- The left half of a robot's head shell, about 190 wide, 270 high with its neck and 235 deep as a whole. It meets a right half on the middle plane, with no step to be seen.
- Origin: the ear's axis on the middle plane, in mm.
- Support: an upright steel tab with its outer face 80.5 to the left. It has two M3 threads 14 ahead of and behind the axis, and a 13 lead hole on it. The shell comes on from the left.
- Ear: an 81 mm light ring, 11 deep, is pushed in from outside and held by an O-ring. It covers a 74 mm lamp board that shares the two screws.
- Face: a separate visor, 2.5 thick, lies flush with the shell and must peel off for service.
- Below: the neck ends just over a deck 156 below the axis, which falls 8.5° toward the front.
- Gloss white, indoors; 150 a year.

The shell needs a round well outside, a stepped ledge for the visor and a thin locating edge at the seam. Sheet forming can't give detail on both faces, so this half is moulded in ABS, 2.5 mm thick, and painted.

- The ear's well is 81.3 across, for 0.3 of play, and its floor is 83 from the middle. The floor's 2.5 mm lies flat on the steel tab, and the two M3 screws pass through it.
- The well's side wall is about 2 mm, thinner than the skin, so that the skin doesn't sink over its root. The root is rounded 1.25.
- The visor's ledge lies 2.7 under the surface: 2.5 of visor and 0.2 of tape. It reaches 10 under the visor at the seam and narrows toward the ear. Its free edge leans 3.5°, so the mould can shut along it.
- The shell's edge stands back 0.4 from the visor's outline all round. Over the visor's length of about 280, paint can take 0.1 and the two mouldings 0.3 each, 0.7 in all, so with no gap the visor might jam instead of lying flush, and no blade would get in to peel it off. The gaps at its two ends give 0.8. The right half's designer is asked for the same 0.4, so that the edge runs on across the seam.
- A lip, 3 long and about 1.1 thick, enters the other half and keeps the seam flush.
- The neck is cut 0.3 above the sloping deck.

The part in CadQuery (millimetres):

```python
"""Head left. The origin is on the floor under the robot's middle: x to its left, y to its rear, z up. The ear's axis lies at y -8, z 1442."""

import math
import cadquery as cq

CLEAR = {3: 3.4, 4: 4.5, 5: 5.5, 6: 6.6}  # clearance holes
LEFT, RIGHT = 1, -1
THIN_WALL = 2.5
NECK_Y = -18
DECK_CROWN_Y = -11
DECK_CROWN_Z = 1286
DECK_SLOPE = 8.5
NECK_ROWS = [(41, -62, 1262, 25, 1262), (40, -61, 1275, 24, 1304), (45, -62, 1287, 42, 1348), (54, -65, 1299, 72, 1387)]
HEAD_ROWS = [NECK_ROWS[-1], (69, -105, 1303, 82, 1399), (79, -126, 1322, 89, 1411), (89, -138, 1370, 95, 1429),
             (95, -139, 1428, 97, 1450), (89, -122, 1482, 90, 1494), (64, -84, 1526, 61, 1530), (30, -42, 1545, 22, 1545), (6, -17, 1549, -5, 1549)]
HEAD_FULL = 2.25
LAP, LAP_PLAY = 3, 0.15  # the lip that locates one half in the other
VISOR_EDGE = [(-150, 1290), (-114, 1314), (-97, 1324), (-83, 1337), (-78, 1356), (-79, 1385), (-81, 1420), (-79, 1450), (-68, 1478), (-49, 1500), (-23, 1515), (12, 1526), (40, 1538), (80, 1562)]  # y, z
VISOR_DRAFT = math.tan(math.radians(0.7))  # its edge falls back and down toward the ears, so the head's halves leave their moulds
VISOR_LEDGE, VISOR_TAPE, LEDGE_ROOT, LEDGE_DEPTH = 10, 0.2, 3, 4.3  # the ledge under its rim, which narrows to 6 toward the ears
VISOR_GAP = 0.4  # the shell's edge stands back so far from the visor's, for paint, tolerances and a blade
SHUT_OFF = math.tan(math.radians(3.5))  # the lean of the ledge's free edge, along which the cavity shuts on the core
EAR_Y = -8
EAR_Z = 1442
EAR_D = 81
EAR_FLOOR = 83
EAR_SCREW = 14
LAMP_LEAD_HOLE = 13
RING_PLAY = 0.3
EAR_ROOT_R = THIN_WALL / 2
EAR_FLOOR_R = 1
EAR_WALL_SHARE = 0.8  # the well's wall is thinner than the skin, which so doesn't sink over its rounded root
CROWN = cq.Plane((0, DECK_CROWN_Y, DECK_CROWN_Z), (1, 0, 0), (0, -math.sin(math.radians(DECK_SLOPE)), math.cos(math.radians(DECK_SLOPE))))


def steps(first, last, count):
    return [first + (last - first) * k / (count - 1) for k in range(count)]


def through(rows, s):
    """The values at s on smooth curves that pass through rows (s, values ...) and never overshoot them."""
    k = min(max(sum(r[0] <= s for r in rows) - 1, 0), len(rows) - 2)
    rate = lambda i: [(v - u) / (rows[i + 1][0] - rows[i][0]) for u, v in zip(rows[i][1:], rows[i + 1][1:])]
    slope = lambda i: [2 * p * q / (p + q) if p * q > 0 else 0 for p, q in zip(rate(max(i - 1, 0)), rate(min(i, len(rows) - 2)))]
    h = rows[k + 1][0] - rows[k][0]
    t = (s - rows[k][0]) / h
    if not 0 <= t <= 1:
        return [a + t * h * p for a, p in zip(rows[k][1:], rate(k))]
    return [(1 + 2 * t) * (1 - t) ** 2 * a + t * (1 - t) ** 2 * h * p + t * t * (3 - 2 * t) * b + t * t * (t - 1) * h * q for a, b, p, q in zip(rows[k][1:], rows[k + 1][1:], slope(k), slope(k + 1))]


def oval(a, b, full, turn):
    """The point at that turn on an oval of half width a and half depth b."""
    c, s = math.cos(math.radians(turn)), math.sin(math.radians(turn))
    k = (abs(c) ** full + abs(s) ** full) ** (1 / full)
    return a * c / k, b * s / k


def sunk(surface, row, turn, depth):
    """The point that lies depth under a surface, whose rows rise and whose turns run anticlockwise."""
    if not depth:
        return surface(row, turn)
    normal = (surface(row, turn + 0.5) - surface(row, turn - 0.5)).cross(surface(row + 0.2, turn) - surface(row - 0.2, turn))
    return surface(row, turn) - normal.normalized() * depth


def ring(points, level=False):
    """A section through points: a closed curve, whose last point is its first."""
    if level:
        z = sum(p.z for p in points) / len(points)
        points = [cq.Vector(p.x, p.y, z) for p in points]
    return cq.Wire.assembleEdges([cq.Edge.makeSpline(points[:-1], periodic=True, parameters=list(range(len(points))))])


def drafted(plane, top, length, draft=1.0):
    """A boss or a pocket: top across where it starts on plane, growing along the plane's normal."""
    return cq.Solid.makeCone(top / 2, top / 2 + length * math.tan(math.radians(draft)), length).moved(cq.Location(plane))


def mitre(first, second, depth):
    """The step from an edge to the point that lies depth under both its faces, whose inward normals are given."""
    return (first + second) * (depth / (1 + first.dot(second)))


def run_of(rows):
    runs = [0]
    for p, q in zip(rows, rows[1:]):
        runs.append(runs[-1] + max(math.dist(p[1:3], q[1:3]), math.dist(p[3:], q[3:])))
    return runs


def on_rows(rows, run, turn):
    a, y0, z0, y1, z1 = through([(s, *row) for s, row in zip(run_of(rows), rows)], run)
    x, f = oval(a, 0.5, HEAD_FULL, turn)
    return cq.Vector(x, y0 + (y1 - y0) * (f + 0.5), z0 + (z1 - z0) * (f + 0.5))


def neck_point(run, turn):
    return on_rows(NECK_ROWS, run, turn)


def head_point(run, turn):
    return on_rows(HEAD_ROWS, run, turn)


NECK_RUN, HEAD_RUN = run_of(NECK_ROWS)[-1], run_of(HEAD_ROWS)[-1]


def jaw_point(turn, depth):
    """The point on the crease, or on the mitre of the two walls that far under it."""
    at = head_point(0, turn)
    below, above = sunk(neck_point, NECK_RUN, turn, 1) - at, sunk(head_point, 0, turn, 1) - at
    return at + mitre(below, above, depth)


def skin_faces(sections):
    """The skin through sections, without the ends, which have a single edge each."""
    return [face for face in cq.Solid.makeLoft(sections).Faces() if len(face.Edges()) > 1]


def head_skin(depth=0):
    turns = steps(180, 540, 33)
    row = lambda surface, run, level: ring([sunk(surface, run, turn, depth) for turn in turns], level)
    jaw = ring([jaw_point(turn, depth) for turn in turns])
    neck = [row(neck_point, run, run == 0) for run in steps(0, NECK_RUN, 10)[:-1]]
    head = [row(head_point, run, run > HEAD_RUN - 1) for run in steps(0, HEAD_RUN, 37)[1:]]
    faces = [cq.Face.makeFromWires(neck[0]), *skin_faces([*neck, jaw]), *skin_faces([jaw, *head]), cq.Face.makeFromWires(head[-1])]
    return cq.Workplane(obj=cq.Solid.makeSolid(cq.Shell.makeShell(faces)).fix())


def above_crown(gap):
    """All that lies more than gap above the deck's crown."""
    return cq.Workplane(CROWN).workplane(offset=gap).rect(600, 600).extrude(500)


def face_opening(inset=0, draft=VISOR_DRAFT):
    """All that lies before the visor's edge, or that far within it."""
    points = VISOR_EDGE
    if inset:
        edge = cq.Edge.makeSpline([cq.Vector(y, z, 0) for y, z in VISOR_EDGE])
        points = [edge.positionAt(f) + cq.Vector(0, 0, inset).cross(edge.tangentAt(f)) for f in steps(0, 1, 40)]
        points = [(p.x, p.y) for p in points]
    outline = (
        cq.Workplane("YZ")
        .spline(points)
        .lineTo(150, 1590)
        .lineTo(0, 1750)
        .lineTo(-300, 1600)
        .lineTo(-260, 1250)
        .close()
    )
    section = cq.Face.makeFromWires(outline.val())
    left, right = [cq.Solid.extrudeLinear(section, cq.Vector(side, draft, -draft) * 150) for side in (LEFT, RIGHT)]
    return cq.Workplane(obj=left).union(cq.Workplane(obj=right))


def ear_well(grow=0):
    floor = cq.Plane.named("YZ", (EAR_FLOOR - grow, EAR_Y, EAR_Z))
    plug = drafted(floor, EAR_D + RING_PLAY + 2 * EAR_WALL_SHARE * grow, 20, 0.6)
    return cq.Workplane(obj=plug).faces("<X").edges().fillet(EAR_FLOOR_R + EAR_WALL_SHARE * grow)


def head_half():
    """The left half, with the ledge that the visor is taped to."""
    head = (
        head_skin()
        .intersect(cq.Workplane("YZ").rect(1000, 4000).extrude(200))
        .intersect(above_crown(0.3))
        .cut(head_skin(THIN_WALL).cut(face_opening(-LEDGE_ROOT)).cut(ear_well(THIN_WALL)))
        .cut(head_skin(LEDGE_DEPTH).cut(ear_well(THIN_WALL)))
        .cut(face_opening(-VISOR_GAP).cut(head_skin(THIN_WALL + VISOR_TAPE)))
        .cut(face_opening(VISOR_LEDGE, SHUT_OFF))
        .cut(ear_well())
    )
    inner_skin = sorted(head.faces("%BSPLINE").vals(), key=lambda f: f.Area())[-2]
    root_edges = [e for wire in inner_skin.innerWires() for e in wire.Edges()]
    head = head.newObject(root_edges).fillet(EAR_ROOT_R)  # round the root of the ear's well
    ear = cq.Workplane("YZ", origin=(EAR_FLOOR, EAR_Y, EAR_Z))
    lead_hole = ear.circle(LAMP_LEAD_HOLE / 2).extrude(-5)
    screw_holes = (
        cq.Workplane("YZ", origin=(EAR_FLOOR, EAR_Y, EAR_Z))
        .rarray(2 * EAR_SCREW, 1, 2, 1)
        .circle(CLEAR[3] / 2)
        .extrude(-5)
    )
    return head.cut(lead_hole).cut(screw_holes)


def head_seam(depth):
    """The section at the seam of what lies that far under the skin."""
    seam = cq.Face.makePlane(4000, 4000, (0, 0, 0), (1, 0, 0))
    return head_skin(depth).val().intersect(seam).Faces()[0]


root = head_seam(THIN_WALL)
middle = cq.Vector(0, NECK_Y, EAR_Z)
tip = root.translate(middle * -1).scale(1.001).translate(middle + cq.Vector(-LAP, 0, 0))

# the lip along the seam, with draft inside
lip = (
    cq.Workplane(obj=cq.Solid.extrudeLinear(head_seam(THIN_WALL / 2 + LAP_PLAY), cq.Vector(-LAP, 0, 0)))
    .cut(cq.Workplane(obj=cq.Solid.makeLoft([root.outerWire(), tip.outerWire()], True)))
    .intersect(above_crown(1))
    .cut(face_opening(-LEDGE_ROOT - 1))
)

result = head_half().union(lip)
```
